Design the piece that holds a small motor upright on the deck of a ball launcher, with the shaft pointing up.

Datum: the motor's axis at the deck's top; x along the ball's path.

- Motor: can 23.8 mm in diameter; front boss 6.1 mm; two M2.6 screws in its front face, 11.5 mm apart. The front face must be 17.8 mm above the deck.
- The can continues down through a close hole in the deck, 24.1 mm in diameter, which alone sets the axis. Don't fight it.
- The wheel turns 20 mm above the deck. Its underside is hollow from 2.6 to 9.6 mm off the axis, 5.9 mm deep.
- On one side in y, a floor plate comes within 13.7 mm of the axis, and the ball passes at 14 mm.
- The deck offers 2.2 mm holes for M2 screws at x ±17 and ends at x ±22.5.
- Stall torque 6 mN m.
- 6,000 a year. The moulds open straight, with no slides.

A cup does this in one straight-pull moulding, and at 6,000 a year ABS suits it. The motor's face is screwed under a 1.2 mm roof, so the cup is 19 mm high and stays 1 mm below the wheel. The screws' heads, 4.5 mm wide and 1.7 high, stand 0.7 mm into the wheel's hollow, between 3.5 and 8 mm off the axis, and touch nothing.

The outside is 26.8 mm, 13.4 from the axis, and clears both plate and ball. The bore is 24.5 mm at the mouth and narrows with its draft, leaving at least 0.2 mm a side round the can. The 6.3 mm hole in the roof is closer: it leaves the boss 0.1 mm a side, less than the can's 0.15 mm in the deck. So the cup must follow the motor, and it can: with 2.2 mm holes in both ears and deck, it shifts 0.2 mm each way until its M2 screws are tightened. The deck's hole can therefore place the motor. The holes for the motor's screws are 3 mm, so that the boss and not the screws centres the cup on the motor.

The two ears point along x, as the floor plate leaves no room for one in y. They are 2 mm thick and 6 wide, with a small radius where they join the cup. At stall their screws see 6 / 34 = 0.2 N each.

The rim has a 4 x 2.5 mm notch on each side, open downward so that it needs no slide.

The part in OpenSCAD (millimetres):

```openscad
// Motor holder.

$fn = 96;

DRAFT = 0.5;  // degrees, on moulded walls
LEAN = tan(DRAFT);
LEAD_IN = 0.3;  // chamfers at bores
ROOT_R = 0.4;  // inside corners of mouldings
M2_CLEAR = 2.2;
FRONT_BOSS_D = 6.1;
FACE_HOLE_SPAN = 11.5;
HOLDER_D = 26.8;
HOLDER_H = 19;
HOLDER_ROOF = 1.2;
HOLDER_R = 0.8;
HOLDER_BORE = 24.5;
PILOT_D = FRONT_BOSS_D + 0.2;
MOTOR_SCREW_CLEAR = 3;
EAR_X = 17;
EAR_W = 6;
EAR_H = 2;
VENT_W = 4;  // a notch in each side of the cup's rim
VENT_H = 2.5;

inside = HOLDER_H - HOLDER_ROOF;
bore = HOLDER_BORE / 2;
eps = 0.01;
sink = 0.002;  // overlap of the ears' root fillets with the cup's wall


// Half section (r, z) of a tapered round piece with a rounded top edge.
module half_section(r1, r2, h, round_r) {
    lean = atan((r1 - r2) / h);
    hull() {
        polygon([[0, 0], [r1, 0], [0, h]]);
        translate([r2 - round_r / tan((90 + lean) / 2), h - round_r])
            circle(round_r, $fn = 48);
    }
}


module cup() {
    rotate_extrude()
        half_section(HOLDER_D / 2, HOLDER_D / 2 - HOLDER_H * tan(2 * DRAFT), HOLDER_H, HOLDER_R);
}


// Both ears, with the fillets where they meet the cup.
module ears() {
    wall = HOLDER_D / 2 - EAR_H * tan(2 * DRAFT);
    root_x = wall + ROOT_R / tan(45 + DRAFT) - sink;
    root_z = EAR_H + ROOT_R;
    steps = 12;
    arc = [for (i = [0:steps])
        let (a = 270 - i * (90 - 2 * DRAFT) / steps)
        [root_x + ROOT_R * cos(a), root_z + ROOT_R * sin(a)]];

    intersection() {
        hull()
            for (x = [-EAR_X, EAR_X])
                translate([x, 0, 0])
                    cylinder(h = root_z, r1 = EAR_W / 2, r2 = EAR_W / 2 - root_z * tan(2 * DRAFT));
        rotate_extrude()
            polygon(concat(
                [[0, 0], [EAR_X + EAR_W, 0], [EAR_X + EAR_W, EAR_H]],
                arc,
                [[0, arc[steps][1]]]
            ));
    }
}


// The room for the motor, with a lead-in at the rim.
module room() {
    rotate_extrude() {
        polygon([[0, -eps], [bore + LEAD_IN + eps, -eps], [bore, LEAD_IN], [0, LEAD_IN]]);
        translate([0, LEAD_IN])
            half_section(bore, bore - inside * LEAN, inside - LEAD_IN, ROOT_R);
    }
}


// The notches in the holder's rim.
module vents() {
    below = 2 * HOLDER_R;
    low = VENT_W / 2 + below / tan(85);
    high = VENT_W / 2 - VENT_H / tan(85);
    rotate([90, 0, 0])
        linear_extrude(2 * HOLDER_D, center = true)
            offset(r = HOLDER_R) offset(delta = -HOLDER_R)
                polygon([[-low, -below], [low, -below], [high, VENT_H], [-high, VENT_H]]);
}


module hole(d) {
    translate([0, 0, -1])
        cylinder(h = HOLDER_H + 2, d = d);
}


difference() {
    union() {
        cup();
        ears();
    }
    room();
    vents();
    hole(PILOT_D);
    translate([0, 0, inside - eps])
        cylinder(h = LEAD_IN + eps, r1 = PILOT_D / 2 + LEAD_IN + eps, r2 = PILOT_D / 2);
    for (y = [-1, 1] * FACE_HOLE_SPAN / 2)
        translate([0, y, 0])
            hole(MOTOR_SCREW_CLEAR);
    for (x = [-EAR_X, EAR_X])
        translate([x, 0, 0])
            hole(M2_CLEAR);
}
```
